- One pinion, the same at three places in a robot's elbow, takes the drive from each wrist motor.
- All lengths count from the motor's flange. Shaft: 22 mm, 58 long, with a 6 mm key standing 2.5 proud and an M8 thread in its end.
- Mating idlers: module 2.5, 78 teeth, 20° pressure angle, 15 mm wide, axis 127.5 mm away. At one place their teeth lie from 62 to 77 mm, at the other two from 82 to 97. At one of those two, another such idler turns beside the hub, from 42 to 57 mm; at the other, one turns beyond the pinion's end, from 102 mm. Their axes are 127.5 mm away too.
- The pinion goes in with the motor, through a 72 mm bore.
- Peak torque 21 N m, reversing; up to 4,000 rpm in grease.
- 1,200 a year.

Centre distance and module give 2 × 127.5 / 2.5 − 78 = 24 teeth, 65 mm over the tips, which passes the 72 mm bore. To serve both idler positions with one piece, I make the teeth 35 mm wide, from 62 to 97 mm off the flange. That stays 5 mm clear of the neighbouring idlers at either end.

The shaft ends at 58 mm, short of the teeth, so the pinion stands on it by a socket: a hub 38 mm across with a 22 mm bore, 48 mm deep. An M8 screw through a 28 mm web draws it onto the shaft's end, its head sunk in a 15 mm pocket. The keyway is slotted into a blind hole, so an 8 mm cross hole gives the tool a place to run out.

At the teeth the peak is 21 / 0.03 = 700 N, a light load. Carburised 16MnCr5, ground in the bore and on the flanks, is chosen for wear and quiet running at this speed.

The part in CadQuery (millimetres):

```python
"""Wrist pinion. z = 0 is its free end, 97 mm off the motor's flange; z runs toward the motor."""

import math
import cadquery as cq

LEAD_IN = 0.5
CLEAR = {8: 9}
COUNTERBORE = {8: 15}
KEYS = {22: (6, 6, 2.5)}  # shaft: width, height, proud (hubs to DIN 6885-1; low keys in tubes)
SHAFT, SHAFT_LENGTH = 22, 58
SHAFT_THREAD = 8
WRIST_MODULE = 2.5
WRIST_TEETH = 24
PINION_START = 10
PINION_HUB = 52
PINION_FACE = 35


def flank(module, teeth, backlash):
    """One involute flank from root to tip, as (radius, radians from the tooth's middle); 20 degrees pressure angle."""
    pitch, angle = module * teeth / 2, math.radians(20)
    base, root, tip = pitch * math.cos(angle), pitch - 1.25 * module, pitch + module

    def half(radius):
        roll = math.acos(min(base / radius, 1))
        return (math.pi * module / 2 - backlash) / (2 * pitch) + math.tan(angle) - angle - math.tan(roll) + roll

    return [(r, half(r)) for r in (root, base, (base + tip) / 2, tip)]


def toothed(side, teeth):
    """The outline of a gear with that flank; a tooth lies on +x."""
    step = 2 * math.pi / teeth
    root, tip = side[0][0], side[-1][0]

    def point(radius, angle):
        return radius * math.cos(angle), radius * math.sin(angle)

    outline = cq.Workplane("XY").moveTo(*point(root, -side[0][1]))
    for k in range(teeth):
        up, down = ([point(r, k * step + s * a) for r, a in side] for s in (-1, 1))
        outline = (
            outline.lineTo(*up[1])
            .threePointArc(up[2], up[3])
            .threePointArc(point(tip, k * step), down[3])
            .threePointArc(down[2], down[1])
            .lineTo(*down[0])
            .threePointArc(point(root, (k + 0.5) * step), point(root, (k + 1) * step - side[0][1]))
        )
    return outline.close()


BACKLASH = 0.05


def keyway_top(bore):
    return bore / 2 + KEYS[bore][2] + 0.3


WRIST_PINION_END = PINION_FACE + PINION_HUB
hub_r, web = 19, 28
floor = WRIST_PINION_END + PINION_START - SHAFT_LENGTH
key_width = KEYS[SHAFT][0]
run_out = key_width + 2

hub = cq.Workplane("XY").circle(hub_r).extrude(WRIST_PINION_END).faces(">Z").edges().chamfer(1)

# The teeth and hub, with the motor shaft's socket
body = (
    toothed(flank(WRIST_MODULE, WRIST_TEETH, BACKLASH), WRIST_TEETH)
    .extrude(PINION_FACE)
    .union(hub)
    .cut(cq.Workplane("XY", origin=(0, 0, floor)).circle(SHAFT / 2).extrude(WRIST_PINION_END - floor))
    .faces(">Z")
    .edges(cq.selectors.RadiusNthSelector(0))
    .chamfer(LEAD_IN)
)

# For the screw, from the free end
body = (
    body.faces("<Z")
    .workplane(origin=(0, 0, 0))
    .cboreHole(CLEAR[SHAFT_THREAD], COUNTERBORE[SHAFT_THREAD], floor - web)
)

# The keyway, and the hole for the slotting tool to run out at its end
keyway_start = floor + key_width / 2
keyway = cq.Workplane("XY", origin=(0, 0, keyway_start)).box(
    keyway_top(SHAFT), key_width, WRIST_PINION_END - keyway_start, centered=(False, True, False)
)
run_out_hole = (
    cq.Workplane("YZ", origin=(SHAFT / 2 - 2, 0, floor + run_out / 2 + 0.5))
    .circle(run_out / 2)
    .extrude(hub_r - SHAFT / 2 + 3)
)

result = body.cut(keyway).cut(run_out_hole)
```
